Where the drive shaft of a pool cleaner leaves its sealed box, a plain bearing is needed close to the pinion, two in each machine and 60,000 a year. Counting outward in mm from the bearing's inner end, it enters the 22 mouth of a seal housing up to 3.5, passes a moulded side frame whose bore widens from 22.05 at 11 to 22.14 at 15.6, and must end before the pinion's teeth at 17.2; the acetal pinion's hub inside it is 14.2 across at 1.8 and widens outward by 0.7° a side. The teeth push sideways with 39 N, and 103 N at a stall, centred at 24.6, at 100 rpm in sandy, chlorinated water. The bearing also fixes the distance between pinion and wheel, and a greased lip seal lies behind it, then, at −11.5, the shaft's ball bearing.

The load acts outside the bearing, so the bearing runs as far out as it can: it is 16.9 mm long and ends 0.3 mm from the teeth. At a stall, levered about the ball bearing, it takes up to 103 × 36.1/20 = 186 N, or 0.8 MPa.

HDPE suits this because it takes up no water, slides well on acetal and yields enough to be pressed into a plastic frame. It is moulded with the core forming the bore.

The outside tapers from 21.9 mm to about 22.2 mm, which makes it 0.06 mm larger than the frame's bore along its length. A chamfer leads it into the seal housing, so one piece lines up frame and shaft. The bore follows the hub's taper with 0.1 mm of play all round, a narrow gap that holds grease in and keeps coarse sand from the lip seal. The teeth's push opens it to 0.2 mm on one side, so fine sand can still creep in. A 1.3 mm flange stops it against the frame.

CAD program (CadQuery, mm):

```python
"""Pinion bush. Pressed through the side frame into the seal cap, it sets the gears' centres, bears the pinion beside its teeth, and shuts the grease
in before the lip seal. z starts at its inner end.."""

import math
import cadquery as cq

DRAFT, LEAST_DRAFT = math.tan(math.radians(0.7)), math.tan(math.radians(0.55))
TRACK_Y = 161
WHEEL_IN = 2.2
PINION_Y = TRACK_Y + WHEEL_IN
PINION_HUB = 14.2
PINION_BUSH_Y, PINION_BUSH_D = (146, PINION_Y - 0.3), 21.9  # from the seal cap's mouth to the pinion's teeth
BUSH_FLANGE = 1.3
SHOULDER_Y = 147.5


def pinion_bush_d(y):
    return PINION_BUSH_D + 2 * LEAST_DRAFT * (y - PINION_BUSH_Y[0])


start, end = PINION_BUSH_Y
length, flange = end - start, end - start - BUSH_FLANGE
bore = lambda z: PINION_HUB / 2 + DRAFT * (z + start - SHOULDER_Y) + 0.1
outside = lambda z: pinion_bush_d(start + z) / 2
bush = (
    cq.Workplane("XZ")
    .polyline([(bore(0), 0), (outside(0) - 0.7, 0), (outside(0.7), 0.7), (outside(flange), flange), (outside(flange) + 2, flange),
               (outside(flange) + 2, length), (bore(length) + 0.5, length), (bore(length - 0.5), length - 0.5)])
    .close()
    .revolve(360, (0, 0, 0), (0, 1, 0))
)

result = bush
```
